- 400 a year, for the drive housing of a linear axis.
- The part keeps a ball bearing's outer ring in its bore, where the shaft comes out.
- Datum: the housing's side face; depths count inward.
- Housing: recess 68.4 mm across and 4 deep; then a 47 mm bore; four M3 threads, 8 deep, in the recess floor on a 57 mm circle, at 45°.
- Bearing: 6204, outer face 10 deep; seal 40.6 mm across. The shaft needs 0.3 mm of end float in all, shared with a cover on the other side.
- Shaft: 19.6 mm where it passes the first 4 mm of depth. It turns at up to 940 rpm and carries a circlip 27.4 mm across in front of the bearing.
- A plate is bolted flat on the housing's side, so nothing may stand out.
- Load: the belts' light side pull only.

Because a plate lies over it, the flange must vanish into the recess. It is 68 mm across and 3.8 mm thick, with countersunk M3 screws. A flange of 4 mm, exactly the recess's depth, would leave nothing for tolerance: with ±0.1 mm on each, it could stand out by 0.2 mm and hold the plate off the housing. So the outer face lies 0.2 mm below the housing's side, and the countersinks start from that face; at worst, a flange of 3.9 mm in a recess of 3.9 mm is flush.

From it a spigot of 46.95 mm enters the 47 mm bore, which centres the piece. The spigot reaches 9.85 mm deep, so it stops 0.15 mm short of the bearing: half of the float asked for. It is bored to 41 mm. It therefore touches only the outer ring, and clears the seal, the inner ring and the turning circlip.

The hole for the shaft is 21 mm, which leaves 0.7 mm all round. That is narrow enough to keep coarse dust from the sealed bearing and wide enough never to rub.

All of this is round, so it is turned and bored from 6061 bar; only the four screw holes need a jig. The load is light, and anodised aluminium is ample.

CAD program (build123d, mm):

```python
"""Bearing retainer."""

import math
from build123d import *

WIDTH = 100
SIDE = WIDTH / 2
CLEAR = {3: 3.4, 4: 4.5, 5: 5.5, 6: 6.6}
SUNK_HEAD = 2.24
LEAD_IN = 0.5
BEARING_COVER_D, BEARING_COVER_CIRCLE, END_FLOAT = 68, 57, 0.3
RECESS_DEPTH, FLANGE_SUNK = 4, 0.2  # the flange's outer face lies below the housing's side, so that tolerances can't lift the plate
DRIVE_BEARING = dict(bore=20, outside=47, width=14, split=28.6, seal=40.6, corner=1)
BEARING_Y = 26
BEARING_OUT_Y = BEARING_Y + DRIVE_BEARING["width"]
SPIGOT_D, SPIGOT_BORE = DRIVE_BEARING["outside"] - 0.05, DRIVE_BEARING["outside"] - 6
UNDER = (Align.CENTER, Align.CENTER, Align.MAX)
CUT = Mode.SUBTRACT


def bore(places, d, depth):
    with Locations(*places):
        Cylinder(d / 2, depth, align=UNDER, mode=CUT)


def countersink(places, m, depth):
    bore(places, CLEAR[m], depth)
    with Locations(*places):
        Cone(m / 2, SUNK_HEAD * m / 2, (SUNK_HEAD - 1) * m / 2, align=UNDER, mode=CUT)


def turned(*outline, mode=Mode.ADD):
    """A body of revolution about z, from (diameter, z) pairs."""
    with BuildSketch(Plane.XZ) as section:
        Polygon(*((d / 2, z) for d, z in outline), align=None)
    revolve(section.sketch, Axis.Z, mode=mode)


def on_circle(d):
    """Four places at 45 degrees on a circle."""
    return [(a * d / math.sqrt(8), b * d / math.sqrt(8)) for a in (-1, 1) for b in (-1, 1)]


hole = DRIVE_BEARING["bore"] + 1

reach = BEARING_OUT_Y + END_FLOAT / 2 - SIDE
with BuildPart() as cover:
    turned((hole, -FLANGE_SUNK), (hole, -RECESS_DEPTH), (SPIGOT_BORE, -RECESS_DEPTH), (SPIGOT_BORE, reach), (SPIGOT_D - 2 * LEAD_IN, reach),
           (SPIGOT_D, reach + LEAD_IN), (SPIGOT_D, -RECESS_DEPTH), (BEARING_COVER_D, -RECESS_DEPTH), (BEARING_COVER_D, -FLANGE_SUNK))
    countersink([Pos(x, y, -FLANGE_SUNK) for x, y in on_circle(BEARING_COVER_CIRCLE)], 3, RECESS_DEPTH - FLANGE_SUNK)

result = cover.part
```
